- **Job:** carry bending round the two corners of a robot's tray arch, from each of a column's two uprights into a roof member, between two curved sheets.
- **Datum:** the centre of the corner's turn; x toward the column's outside, y up.
- **Outer skin:** inside radius 73.3.
- **Inner liner:** outer radius 44.7, 1.2 thick. It runs on straight along the roof, and is pushed up from below last, so it needs locating.
- **Upright:** its web, 1.9 thick, ends at y −2.
- **Roof member:** its web, 1.9 thick, ends at x −24.
- **Load:** 50 N m, from a push at the roof that would just tip the loaded robot.
- **Surroundings:** dry, closed in.
- **Number:** 4,000 a year.

A folded section can't follow so tight a turn, but a flat plate on edge can be cut to it. The rib is laser-cut from 3.04 mm S235 and welded in.

It fills the space between the sheets, from radius 44.8 to 73.2, with 0.1 mm left at each side for fit-up. Straight tails lead it to both webs: 1.9 mm down to the upright and 23.9 mm along the roof. Each also ends 0.1 mm short.

The section is 28.4 mm deep. As a straight bar it would see 50,000 N mm / 408 mm³ = 123 MPa. The curve adds some on the inner edge, still below the steel's 235 MPa.

On the roof's tail a tenon 12 mm long points down. It locates the liner and ends flush with its visible face, where it can be welded and ground.

The model, in CadQuery:

```python
"""Corner rib. Leads an upright's web round into its roof rib; its origin is the centre of the corner's turn."""

import cadquery as cq

SKIN = 1.21
PLATE = 3.04
FIT_UP = 0.1  # between pieces that are welded edge to face
TENON_L = 12
LINER_R = 43.5
FACE_R = 74.5
RIB_TAIL, RIB_REACH = 2, 24  # by which a corner rib runs on straight, downward and along the roof

inner = LINER_R + SKIN + FIT_UP
outer = FACE_R - SKIN - FIT_UP

rib = (
    cq.Workplane("XY")
    .moveTo(FIT_UP - RIB_REACH, inner)
    .lineTo(0, inner)
    .tangentArcPoint((inner, 0), relative=False)
    .lineTo(inner, FIT_UP - RIB_TAIL)
    .lineTo(outer, FIT_UP - RIB_TAIL)
    .lineTo(outer, 0)
    .tangentArcPoint((0, outer), relative=False)
    .lineTo(FIT_UP - RIB_REACH, outer)
    .close()
    .extrude(PLATE / 2, both=True)
)

# a tenon for the roof liner
tenon = cq.Workplane("XY", origin=(-RIB_REACH / 2, LINER_R, 0)).box(
    TENON_L, inner - LINER_R, PLATE, centered=(True, False, True)
)

result = rib.union(tenon)
```
